What we need is a guard for a scanning sonar that pokes out of a foam float.
- Datum: the float's top face. The sonar stands in a 58 mm bore that goes right through the foam.
- Sonar: 50 mm across. Its head, which scans all round, reaches from 3 to 27 mm above the datum.
- The guard has to stay put in soft foam, which holds no thread.
- It meets piles and ladders at walking pace, in sea water, and nobody will repaint it.
- A second float bore gets the same guard, with nothing in it yet.
- 40 a year in all.

Knocks and sea water without paint point to 316. Rings and bars welded from rod would need a jig and cleaning up; a piece of tube, turned and then milled, comes out true in two steps.

The tube is 57.8 mm outside and 53 mm inside, which leaves 1.5 mm round the sonar. Its lower 15 mm go into the float's bore and are bonded there with 27 cm² of glue. A 66 mm collar, 3 mm thick, rests on the foam and spreads a blow. A second one stiffens the top, 40 mm up and 13 mm over the sonar.

Four windows, 30 mm wide and from 3.5 to 36.5 mm high, open the view at the head's level. Their corners are rounded to 3.5 mm. The four bars between them are about 14 mm wide and sturdy, but together they hide some 110° of the sonar's circle. That is the price of the protection.

CAD program (CadQuery, mm):

```python
"""Cage. Two rings and four bars, on a spigot that is bonded into the float."""

import cadquery as cq

CAGE_D = 58
CAGE_RING_D = 66
CAGE_H = 40
CAGE_SPIGOT = 15
CAGE_GAP = 30

d, bore, ring = CAGE_D - 0.2, CAGE_D - 5, 3

cage = (
    cq.Workplane("XZ")
    .polyline([
        (bore / 2, -CAGE_SPIGOT),
        (d / 2 - 0.5, -CAGE_SPIGOT),
        (d / 2, -CAGE_SPIGOT + 0.5),
        (d / 2, 0),
        (CAGE_RING_D / 2 - 1, 0),
        (CAGE_RING_D / 2, 1),
        (CAGE_RING_D / 2, ring - 1),
        (CAGE_RING_D / 2 - 1, ring),
        (d / 2, ring),
        (d / 2, CAGE_H - ring),
        (CAGE_RING_D / 2 - 1, CAGE_H - ring),
        (CAGE_RING_D / 2, CAGE_H - ring + 1),
        (CAGE_RING_D / 2, CAGE_H - 1),
        (CAGE_RING_D / 2 - 1, CAGE_H),
        (bore / 2 + 0.5, CAGE_H),
        (bore / 2, CAGE_H - 0.5),
    ])
    .close()
    .revolve(360, (0, 0, 0), (0, 1, 0))
)

window = (
    cq.Workplane("XZ", origin=(0, 0, CAGE_H / 2))
    .rect(CAGE_GAP, CAGE_H - 2 * (ring + 0.5))
    .extrude(CAGE_D, both=True)
    .edges("|Y")
    .fillet(3.5)
)
for angle in (0, 90):
    cage = cage.cut(window.rotate((0, 0, 0), (0, 0, 1), angle))

result = cage
```
